A robot's box-shaped torso has its upper corners cut off at a slant, and this piece closes one of them; it fits two of the corners, so ten are needed a year. Measured from the point where the three outer faces would have met, the cut runs 112 mm along the top edge of the front cover, 138 mm down its side edge and 71 mm back along the side panel. The front cover is 1.52 mm aluminium sheet and lifts off for service, and the piece must come away with it, touch neither roof nor side panel, show no fixings and stand a push of a hand.

The three lengths give a triangle with edges of 178, 155 and 133 mm. Only the longest borders the front cover, so that edge has to carry everything.

I cut the triangle from the same 1.52 mm sheet as the cover, so both take paint alike. It is drawn in by 2.2 mm along the two shorter edges; along the cover its flat ends 3.5 mm in, where the bend begins, so the seam is wider there. The roof stays over 1 mm away. The side panel sets the width, since its square-cut edge reaches 1.3 mm under the seam: 1.6 mm would leave only 0.3 mm, which paint and the placing of a bent, bonded piece can use up, while 2.2 mm leaves 0.9 mm. Along the long edge a tab folds back by 39°, the angle between the slant and the cover, and so lies flat against the cover's rear face. It is 14 mm wide and about 155 long, roughly 2,000 mm² of flat for adhesive. The piece weighs about 45 g, so the bond is sized by a hand's push, and no screw shows.

The tab stops 6 mm short of each end of the edge, clear of the sharp corners. One laser cut and one bend make the part.

The model, in build123d:

```python
"""Upper left facet, in its own plane: origin where the cut meets the top edge of the cover, x down the cover's slanting edge, z outward."""

import math
from build123d import *

THIN, MEDIUM, THICK = 1.52, 3.04, 4.76  # aluminium sheet
BEND_R = {THIN: 1.6, MEDIUM: 4.0, THICK: 6.4}
HALF_DEPTH, HALF_SPAN, TORSO_H = 102, 150, 285
UPPER_CUT, LOWER_CUT = (71, 112, 138), (51, 63, 87)  # what a corner loses along x, y and z
FACET_SEAM, FACET_TAB = 2.2, 14
X = Vector(1, 0, 0)
Z = Vector(0, 0, 1)


def bent_strip(plane, thickness, *path):
    """The section of a bent sheet. The path is one of its faces with sharp corners; the metal lies to its left."""
    path, radius = [Vector(p) for p in path], BEND_R[thickness]
    ways = [(b - a).normalized() for a, b in zip(path, path[1:])]
    lefts = [Z.cross(way) for way in ways]
    other = [p + (a + b) * (thickness / (1 + a.dot(b))) for p, a, b in zip(path, [lefts[0], *lefts], [*lefts, lefts[-1]])]
    with BuildSketch(plane) as section:
        Polygon(*path, *other[::-1], align=None)
        for k in range(1, len(path) - 1):
            inner, outer = (other[k], path[k]) if ways[k - 1].cross(ways[k]).Z > 0 else (path[k], other[k])
            fillet(section.vertices().sort_by_distance(outer)[0], radius + thickness)
            fillet(section.vertices().sort_by_distance(inner)[0], radius)
    return section.sketch


def facet_frame(upper, side):
    """The plane of a corner facet at the front, and its three corners in that plane; x runs along the cover."""
    (dx, dy, dz), z, way = (UPPER_CUT, TORSO_H, -1) if upper else (LOWER_CUT, 0, 1)
    a, b, c = Vector(HALF_DEPTH, side * (HALF_SPAN - dy), z), Vector(HALF_DEPTH, side * HALF_SPAN, z + way * dz), Vector(HALF_DEPTH - dx,
        side * HALF_SPAN, z)
    if (b - a).cross(c - a).X < 0:
        a, b = b, a
    plane = Plane(a, x_dir=b - a, z_dir=(b - a).cross(c - a))
    return plane, [plane.to_local_coords(p) for p in (a, b, c)]


upper = True
side = 1

plane, points = facet_frame(upper, side)
fold = math.acos(plane.z_dir.X)
heel = THIN / math.sin(fold)
flat = heel + (BEND_R[THIN] + THIN) * math.tan(fold / 2)
with BuildPart() as corner:
    with BuildSketch() as outline:
        Polygon(*[(p.X, p.Y) for p in points], align=None)
        offset(amount=-FACET_SEAM, kind=Kind.INTERSECTION)
        split(bisect_by=Plane.XZ.offset(-flat), keep=Keep.BOTTOM)
    extrude(amount=-THIN, dir=Z)
    start, end = sorted(v.X for v in outline.vertices().group_by(Axis.Y)[0])
    tip = (heel - FACET_TAB * math.cos(fold), -FACET_TAB * math.sin(fold))
    extrude(bent_strip(Plane.YZ.offset(start + 6), THIN, (flat + 1, 0), (heel, 0), tip), end - start - 12, dir=X)

result = corner.part
```
